Screwed into the side of a door closer's body, this part carries one end of the pinion shaft and keeps the oil in. Heights run along the shaft from the seat in the body, outwards positive.
- Body: recess 25 mm H7 above the seat; O-ring bore 23 mm down to −2.5; thread M22×1 from there to −9.4. O-ring 20 × 1.5.
- Shaft journal 11.97 mm, in a drawn-cup needle bearing 16 mm outside and 8 mm long.
- Shaft seal: O-ring 11.5 × 2, outside the bearing.
- A thrust washer, 18 mm outside, bears on the inner end at −9.4.
- An arm or a cap turns above, from +3.5.
- Radial load up to 5.6 kN on the arm's side, when the door is forced; the shaft must stay on the body's gear centre.
- It is tightened from outside.
- 200,000 a year.

The thread holds, but it has play, so a 24.97 mm flange in the H7 recess does the centring. Flange, thread and bearing seat are turned in one chucking and so share one axis. Free-cutting steel 11SMnPb30 suits that work, and zinc plating protects the face that shows.

The inside steps down from the inner end: 15.96 mm to press the bearing in, 15.3 mm for the seal, and a 12.3 mm hole for the shaft. The seal's groove is simply the space between the outer lip and the bearing, so no undercut is needed. It squeezes the 2 mm cord by 17%. The neck under the flange is 20.6 mm, which squeezes the outer O-ring by 20%.

The flange is 3 mm thick and ends 0.5 mm below whatever turns above it. Two 2.5 mm holes take a pin spanner.

The model, in CadQuery:

```python
"""Bearing housing."""

from math import radians, tan
import cadquery as cq

FLANGE_T = 3
RECESS = 3
NECK_L = 2.5
NECK_CUT = 1.4
GLAND_M = 22
GLAND_L = 9.4
GLAND_FLANGE = GLAND_M + RECESS - 0.03
BEARING_SEAT, BEARING_L, BEARING_SUNK = 15.96, 8, 0.5  # press seat for needle bearing HK1208; it closes the cup onto its journal
SEAL_D, SEAL_L, GLAND_LIP = 15.3, 2.8, 12.3
SEAL_AT = BEARING_SUNK + BEARING_L
KEY_D = 2.5
KEY_DEPTH = 1.7
GLAND_KEY_R = 10
POINT = tan(radians(31))  # a drill's point rises this much for each mm of radius


def drill(d, depth):
    """A drilled hole with its point, from z = 0 down."""
    return (
        cq.Workplane("XZ")
        .polyline([(0, 0), (0, -depth - POINT * d / 2), (d / 2, -depth), (d / 2, 0)])
        .close()
        .revolve(360, (0, 0, 0), (0, 1, 0))
    )


def screw_in(thread, length, flange_d, key_r):
    """The outside, with the pin spanner's holes; z = 0 is the flange's seat."""
    r, neck, flange = thread / 2, (thread - NECK_CUT) / 2, flange_d / 2
    piece = (
        cq.Workplane("XZ")
        .polyline([(0, -length), (r - 0.6, -length), (r, 0.6 - length), (r, -NECK_L), (neck, -NECK_L), (neck, 0), (flange, 0),
                   (flange, FLANGE_T - 0.3), (flange - 0.3, FLANGE_T), (0, FLANGE_T)])
        .close()
        .revolve(360, (0, 0, 0), (0, 1, 0))
    )
    key = drill(KEY_D, KEY_DEPTH)
    for x in (key_r, -key_r):
        piece = piece.cut(key.translate((x, 0, FLANGE_T)))
    return piece


gland = screw_in(GLAND_M, GLAND_L, GLAND_FLANGE, GLAND_KEY_R)
for d, depth in (BEARING_SEAT, SEAL_AT), (SEAL_D, SEAL_AT + SEAL_L), (GLAND_LIP, GLAND_L + FLANGE_T):
    gland = gland.cut(cq.Workplane("XY", origin=(0, 0, -GLAND_L)).circle(d / 2).extrude(depth))

result = gland
```
